- Turning half of a seal that keeps dust and splashes out of a spindle's nose bearings without contact. The spindle hangs nose down.
- Sits on a 25.002 ±0.003 mm shaft seat and turns at up to 30,000 rpm.
- A 36 mm nut presses on its nose side. Behind it stands a bearing inner ring, 32 mm outside, with a seal just beyond that diameter.
- Nut and bearing are 6.5 mm apart.
- The fixed half surrounds it inside a 47 mm bore and is already in place when this ring slides on from the nose.
- No sealing air. 200 a year.

With no contact and no air, the path itself has to stop the dirt, and spin has to help. I give the ring three steps, 40, 35.5 and 31 mm in diameter, with the widest toward the nose. Liquid on a step is thrown outward, and outward here leads back to the nose. Falling diameters also let the ring slide into the fixed half from the front.

The first two steps are 2 mm long and the last 2.5 mm, which fills the 6.5 mm between nut and bearing. The rear end is 31 mm across, so it presses on the bearing's inner ring and stays off the seal.

It is turned from stainless steel 303 bar and ground. The bore is 25.008 mm: 0.006 mm of play lets it slide on yet keeps it nearly central for balance. At 40 mm and 30,000 rpm the rim runs at 63 m/s, so spin stress is about 7,900 × 63² = 31 MPa.

The model, in CadQuery:

```python
"""Labyrinth inner ring."""

import cadquery as cq

FRONT_BEARING = (25, 47, 12, 0.6, 6.38, 15)  # 7005
FRONT_BORE = FRONT_BEARING[0]
RING_PLAY = 0.006
MAZE_D = (40, 35.5, 31)
MAZE_STEP = 2
MAZE_H = 6.5
FRONT_SEAT = FRONT_BORE + 0.002
RING_BORE = FRONT_SEAT + RING_PLAY
MAZE_CHAMFER = 0.3
MAZE_INNER = [
    (RING_BORE, 0), (MAZE_D[0], 0), (MAZE_D[0], MAZE_STEP), (MAZE_D[1], MAZE_STEP), (MAZE_D[1], 2 * MAZE_STEP),
    (MAZE_D[2], 2 * MAZE_STEP), (MAZE_D[2], MAZE_H), (RING_BORE, MAZE_H)]

result = (
    cq.Workplane("XZ")
    .polyline([(d / 2, z) for d, z in MAZE_INNER])
    .close()
    .revolve(360, (0, 0, 0), (0, 1, 0))
    # both edges of the top, and the bore's edge at the bottom
    .faces(">Z").edges().chamfer(MAZE_CHAMFER)
    .faces("<Z").edges(cq.selectors.RadiusNthSelector(0)).chamfer(MAZE_CHAMFER)
)
```
